We need the rim for a small robot's wheel, the piece that buyers see first. Positions are from the wheel's middle plane, outward positive.

It is driven by a brass hexagon, 11.9 mm across flats, whose tip stands at 1.5 mm; the last 1 mm tapers to 11 mm, and the 5 mm behind that has full flats. The tip has an M4 thread, and the screw is M4 × 8 with a 10 mm collar, of which 6 mm should enter.

The rubber tyre has two beads of 49.2 mm bore, lying between 9.2 and 11.8 mm on each side, to be stretched on and glued; its sidewalls start at 52 mm diameter. A foam ring, 50 mm bore and 16 mm wide, sits between the beads. Load is 15 N on the tread and 0.44 N m, reversing. We make 50,000 a year, and cost matters.

For a visible piece at this volume and price I injection mould ABS, which can be metallised and lacquered.

Each bead gets a 50 mm seat, 2.6 mm wide, between a 52 mm flange and a 51.6 mm rib. The 0.8 mm of stretch holds the tyre while the glue sets. The seats are undercuts, so the mould needs two side slides. The barrel is 1.6 to 2 mm thick between the ribs and thins to about 1 mm under the seats.

The hub's hexagon socket is 12 mm across and 5 mm deep, with draft and a 45° lead-in. Its floor meets the hexagon's tip, and a 2 mm web beyond lets 6 mm of screw enter. With 3.6 mm of full flank, 440 N mm bears about 5 MPa. The wall at the hexagon's corners is only 1 mm, and 0.6 mm at the lead-in, so they deserve a test.

Five pairs of spokes, each 2.6 mm wide and 4.5 mm deep, join hub and barrel near the outer side. They are open along the pull and need no slides.

The part in CadQuery (millimetres):

```python
"""Rim."""

from math import cos, radians, sin, tan
import cadquery as cq

DRAFT = 1
HEX_SOCKET = 12
MOUTH_LEAD = 0.4
WHEEL_TURN = -10
RIM_D, RIM_W, RIM_MOUTH_D, RIM_STEP_D, RIM_BORE, RIM_STEP = 52, 26, 48.4, 47.4, 46.8, 3.5
BEAD_SEAT_D, RIB_D, RIM_FLANGE_T, BEAD_W, RIB_T = 50, 51.6, 1.2, 2.6, 1
HUB_D, HUB_Z, HUB_ROOT_D, HUB_FLARE = 16, -3.5, 18.6, 3
SOCKET_DEPTH, WEB_T, HUB_RECESS_D, M4_CLEAR = 5, 2, 12.6, 4.5
SPOKE_Z, SPOKE_W, SPOKE_T, SPOKE_PAIRS, SPOKE_PITCH = 8, 2.6, 4.5, 5, 5.4

edge = RIM_W / 2
flange, rib = edge - RIM_FLANGE_T, edge - RIM_FLANGE_T - BEAD_W
side = [(RIM_STEP_D / 2, edge - RIM_STEP), (RIM_MOUTH_D / 2, edge), (RIM_D / 2, edge), (RIM_D / 2, flange), (BEAD_SEAT_D / 2, flange),
        (BEAD_SEAT_D / 2, rib), (RIB_D / 2, rib), (RIB_D / 2, rib - RIB_T), (BEAD_SEAT_D / 2, rib - RIB_T)]
barrel = [(RIM_BORE / 2, RIM_STEP - edge), *[(r, -z) for r, z in side], *side[:0:-1], (RIM_BORE / 2 - 0.4, SPOKE_Z)]
floor = HUB_Z + SOCKET_DEPTH + WEB_T
hub = [(M4_CLEAR / 2, HUB_Z), (HUB_D / 2, HUB_Z), (HUB_D / 2 + 0.3, SPOKE_Z - HUB_FLARE), (HUB_ROOT_D / 2, SPOKE_Z), (HUB_ROOT_D / 2 - 0.3, edge),
       (HUB_RECESS_D / 2 + 1, edge), (HUB_RECESS_D / 2 + 0.8, SPOKE_Z), (HUB_RECESS_D / 2, floor), (M4_CLEAR / 2, floor)]

rim = cq.Workplane("XZ").polyline(hub).close().revolve(360, (0, 0, 0), (0, 1, 0))
mouth = HEX_SOCKET / 2 + SOCKET_DEPTH * tan(radians(0.5))
for r, depth, taper in ((mouth, SOCKET_DEPTH, 0.5), (mouth + MOUTH_LEAD, 2 * MOUTH_LEAD, 45)):
    corner = r / cos(radians(30))
    hexagon = [(corner * cos(radians(a)), corner * sin(radians(a))) for a in range(30, 390, 60)]
    socket = cq.Workplane("XY", origin=(0, 0, HUB_Z)).polyline(hexagon).close().extrude(depth, taper=taper)
    rim = rim.cut(socket)

rim = rim.union(cq.Workplane("XZ").polyline(barrel).close().revolve(360, (0, 0, 0), (0, 1, 0)))

start, end = HUB_D / 2 - 0.5, BEAD_SEAT_D / 2 - 0.4
spokes = (
    cq.Workplane("XY", origin=((start + end) / 2, 0, SPOKE_Z))
    .rarray(1, SPOKE_PITCH, 1, 2)
    .rect(end - start, SPOKE_W)
    .extrude(SPOKE_T, taper=3 * DRAFT)
)
for i in range(SPOKE_PAIRS):
    rim = rim.union(spokes.rotate((0, 0, 0), (0, 0, 1), 90 - WHEEL_TURN + i * 360 / SPOKE_PAIRS))

result = rim
```
